We need a lid for the rear end of a rack server's lower body. The body is an open steel tub there, because the upper body stops short. The lid keeps the fans' hot exhaust from leaking upward.

Sizes are from the centreline, the tub's underside and the rack flange:
- Tub walls: outer faces at ±215 mm, 1.21 mm thick, top edges 175.8 mm up, ending 950 mm back
- Holes in each wall: 3.1 mm, 171 mm up, at 856 and 935 mm back
- Upper body: rear face 840 mm back, standing on a floor whose underside is 177 mm up
- Fan housings inside: sides at ±211 mm, tops 175.4 mm up; they slide out rearward
- Slide channels outside: upper edges 152 mm up
- Rack posts: ±225 mm

It carries only its own weight. Quantity: 4,000 a year.

The lid has to close the tub without touching fan housings that slide just beneath it. I make it a shallow channel in 1.21 mm galvanised steel, punched on the turret press and bent twice.

The skirts go outside the walls. Between wall and housing there are only 2.8 mm. A skirt inside would take 1.21 mm and a rivet head 1.8 mm, and the two would collide with the housings. With the skirt outside, the 1.8 mm head of a solid rivet clears. A blind rivet's tail, about 3 mm long, would not.

The top's underside lies 177 mm up, 1.6 mm above the housings. The skirts are 13 mm high, so they end 165 mm up, well above the slide channels. The four 3.1 mm holes match the walls' at 171 mm up, which leaves 3.2 mm, more than two thicknesses, between their edges and the bend.

The lid starts 0.2 mm behind the upper body and ends flush with the tub.

The part in FreeCAD (millimetres):

```python
"""Rear deck."""

import FreeCAD as App
import Part
from FreeCAD import Vector

T = 1.21
LOW_X, UP_X = 215, 220  # half widths of the two sections
UP_END = 840
LOW_END = 950
DECK_Z = 177
FLOOR_Z = DECK_Z + T
REAR_DECK_RIVETS = [(856, 171), (935, 171)]


def rounded_box(x, start, end, bottom, height, radius):
    """A box with its two long top edges rounded."""
    box = Part.makeBox(2 * x, end - start, height, Vector(-x, start, bottom))
    edges = [
        e
        for e in box.Edges
        if abs(e.CenterOfMass.z - (bottom + height)) < 1e-4
        and abs(abs(e.CenterOfMass.x) - x) < 1e-4
    ]
    return box.makeFillet(radius, edges)


def lid(x, top, skirt, start, end):
    """A sheet with a skirt bent down along both sides."""
    outside = rounded_box(x + T, start, end, top - skirt, skirt, 2 * T)
    inside = rounded_box(x, start, end, top - skirt, skirt - T, T)
    return outside.cut(inside)


rivets = [
    Part.makeCylinder(3.1 / 2, 2 * UP_X, Vector(-UP_X, y, z), Vector(1, 0, 0))
    for y, z in REAR_DECK_RIVETS
]

result = lid(LOW_X, FLOOR_Z, 13, UP_END + 0.2, LOW_END).cut(rivets)
Part.show(result)
```
